Inside a round microwave cavity, this conductor feeds 300 W at 2.45 GHz to a plasma tube. It is also the centre of the 50 ohm line that leads there, in a 14 mm bore.

Measure from the cavity's outer side face, outwards positive. The jack's face is at +39, and its slit spring pin, 3 mm across and sprung to 3.08, reaches 6 mm in from there. At +26 a 6 mm tuning rod stands on the conductor from above, square to it, with its seat 2 mm above the line's axis and an M3 stud 5 mm long. The cavity's wall ends at -5, and the cavity is 70 mm across. A quartz jacket, 31 mm in diameter, lies along its axis at -40 and must not be touched. The conductor can only be fitted from the cavity's open end. 150 a year are needed.

In a 14 mm bore a 6 mm rod makes 60 ln(14/6) = 51 ohm, so I bend the part from 6 mm copper rod and silver plate it. No joint then breaks the line between jack and tip.

The rod reaches 20 mm in and turns to lie along the tube, its tip 21 mm from the line's axis. Its near side is 1.5 mm from the jacket. The bend has a 9 mm centreline radius, one and a half diameters, which copper takes without cracking. Along the line it measures 61 mm over the bend, so it can enter the 70 mm cavity crosswise and then slide outwards into the line's bore.

The outer end stops at +38, 1 mm short of the jack's face, so the rod never pushes on it. There a 3 mm hole with a 4.2 mm mouth takes the spring pin. At +26 a flat, 8 mm long and 2 mm above the axis, seats the tuning rod, and the M3 thread runs right through the 5 mm below it.

The part in CadQuery (millimetres):

```python
"""Antenna. z runs outwards from the cavity's outer side face and y points up; the tip lies along the tube."""

import cadquery as cq

TUNER_L = 39
TEE_Z = 26
ROD_D = 6
ANTENNA_START, ANTENNA_REACH, ANTENNA_R, ANTENNA_TIP = TUNER_L - 1, 20, 9, 21
FLAT_H, FLAT_L = 2, 8
PIN_D = 3
PIN_DEPTH = 6
PIN_MOUTH = 4.2

path = (
    cq.Workplane("XZ")
    .moveTo(0, ANTENNA_START)
    .lineTo(0, -ANTENNA_REACH + ANTENNA_R)
    .tangentArcPoint((-ANTENNA_R, -ANTENNA_REACH), relative=False)
    .lineTo(-ANTENNA_TIP, -ANTENNA_REACH)
)
flat = cq.Workplane("ZX", origin=(0, FLAT_H, TEE_Z))
top = cq.Workplane("XY", origin=(0, 0, ANTENNA_START))

antenna = (
    cq.Workplane("XY", origin=(0, 0, ANTENNA_START))
    .circle(ROD_D / 2)
    .sweep(path)
    .cut(flat.box(FLAT_L, ROD_D, ROD_D, centered=(True, True, False)))
    .copyWorkplane(flat)
    .pushPoints([(0, 0)])
    .hole(3)
    .copyWorkplane(top)
    .pushPoints([(0, 0)])
    .cskHole(PIN_D, PIN_MOUTH, 90, PIN_DEPTH)
)

result = antenna
```
